On a hip exoskeleton the right arm must move in and out of the rear beam to suit the wearer's hips. Please design the sliding member: four settings, 8 mm apart.

Datum: middle of the beam, x outward, y forward, z up, at the narrowest setting.
- The beam ends at x = 87. Its way is 12.03 mm deep (y) with the clamp pad home, 0.3 more with it loosened, and 20.3 high (z).
- A clamp pad, x 46 to 80, presses the front face with 2.3 kN and needs its full length at every setting.
- A ball plunger acts from below at x = 75, y = 2.5.
- An M3 stop screw enters from above at x = 56, y = 2.5, and must end the travel both ways.
- The arm's fold block bears at x = 88, with a spigot 8.9 × 16.9 and 18 long to be bonded in.
- A 4 mm harness runs through. A soft grommet, 5 long, grips it against the spigot's inner end and seals the hollow there.

The leg's load twists it about x with up to 27 N m, both ways. Sweat and rain reach it. 5,000 a year.

A closed box is the light answer to twist, and it gives the harness its way. I saw it from 6061-T6 tube, 12 × 20 with 1.5 mm walls but 2.5 at the top, extruded through a die of its own, which the left slide shares. In the closed section 27 N m gives 27,000 / (2 × 189 × 1.5) = 48 N/mm².

The length is 66 mm. At full reach, 24 mm out, the inner end then stands at x = 46, so the clamp pad still bears over its whole length.

The stop screw runs in a groove 3.3 wide, 27.1 long and 1.2 deep in the top wall. A slot right through a 1.5 mm wall would open the box. It would stay inside the beam at every setting, but that is not enough: at full reach it would run from x = 54.5 to 81.6, past the pad's end at 80, so the twist would cross the open section. Free to warp, that section would see 27,000 × 1.5 / 61.5 = 660 N/mm², and 6061-T6 yields in shear at about 140; the closed ends would stiffen so short a slot, but I can't count on them for all the rest. So the top wall is 2.5 mm thick round the groove, and keeps 1.3 under it. The box stays closed, at 27,000 / (2 × 183 × 1.3) = 57 N/mm². The stop screw's tip enters the groove by 1 mm, and the 0.2 left under it is more than the slide's 0.15 of play upward.

The thick wall grows inward and leaves a hollow 9 × 16, too low for a spigot of 16.9. So the top wall is cut back from inside to 1.5 mm at both ends: over the outer 24 mm for spigot and grommet, which take 23, and over the inner 6 mm for a second grommet, 5 long, that guards the harness from the edge there. In both places the hollow is 9 × 17, and the twist gives 27,000 / (2 × 194 × 1.5) = 46 N/mm². The groove lies between them, 30.4 to 57.6 mm from the outer end, in the full wall. Four 1.8 mm holes in the bottom wall, 13, 21, 29 and 37 mm from the outer end, catch the plunger's ball. At full reach the first two stand outside the beam, where the spigot shuts one and the grommet the other.

Groove and holes are simple cuts after sawing. The top wall is cut back with a slotting tool, as a milling cutter would leave round corners in the spigot's way; the spare 1 mm at each end lets the tool run out. Anodising, 10 µm, guards the sliding faces against sweat.

CAD program (OpenSCAD, mm):

```openscad
// Width slide right. Along x, from its outer end inward.

$fn = 96;
eps = 0.01;

FOLD_X = 98;  // upright fold pins
WIDTH_STEP = 8;
WIDTH_STEPS = 4;
SLIDE_H = 20;
SLIDE_D = 12;
SLIDE_R = 1.5;
SLIDE_WALL = 1.5;
STOP_WALL = 2.5;  // the top wall, thick enough for the stop screw's groove
SPIGOT_ROOM = 24;  // at the outer end, where the top wall is cut back to SLIDE_WALL
GROMMET_ROOM = 6;  // the same at the inner end
SLIDE_L = 66;
DETENT_X = 75;
STOP_X = 56;
DETENT_Y = 2.5;
DETENT_D = 1.8;
BLOCK_X = -10;

SLIDE_END = FOLD_X + BLOCK_X;
TRAVEL = WIDTH_STEP * (WIDTH_STEPS - 1);
STOP_GROOVE = [TRAVEL - 0.2, 3.3, 1.2];  // between end centres, width, depth

module body() {
    translate([-SLIDE_L, 0, 0])
        rotate([90, 0, 90])
            linear_extrude(SLIDE_L)
                offset(r = SLIDE_R)
                    square([SLIDE_D - 2 * SLIDE_R, SLIDE_H - 2 * SLIDE_R], center = true);
}

// the hollow from x0 to x1, under a top wall of the given thickness
module hollow(x0, x1, top_wall) {
    translate([x0, -SLIDE_D / 2 + SLIDE_WALL, -SLIDE_H / 2 + SLIDE_WALL])
        cube([x1 - x0, SLIDE_D - 2 * SLIDE_WALL, SLIDE_H - SLIDE_WALL - top_wall]);
}

module stop_groove() {
    translate([STOP_X - SLIDE_END - TRAVEL / 2, DETENT_Y, SLIDE_H / 2 - STOP_GROOVE[2]])
        linear_extrude(STOP_GROOVE[2] + eps)
            hull()
                for (side = [-1, 1])
                    translate([side * STOP_GROOVE[0] / 2, 0])
                        circle(d = STOP_GROOVE[1]);
}

difference() {
    body();
    hollow(-SLIDE_L - eps, eps, STOP_WALL);

    // full height for the fold block's spigot and the grommets
    hollow(-SPIGOT_ROOM, eps, SLIDE_WALL);
    hollow(-SLIDE_L - eps, -SLIDE_L + GROMMET_ROOM, SLIDE_WALL);

    // the stop screw's tip runs here; the groove is blind, so that the box stays closed against twist
    stop_groove();

    for (k = [0 : WIDTH_STEPS - 1])
        translate([DETENT_X - SLIDE_END - k * WIDTH_STEP, DETENT_Y, -SLIDE_H])
            cylinder(d = DETENT_D, h = SLIDE_H);
}
```
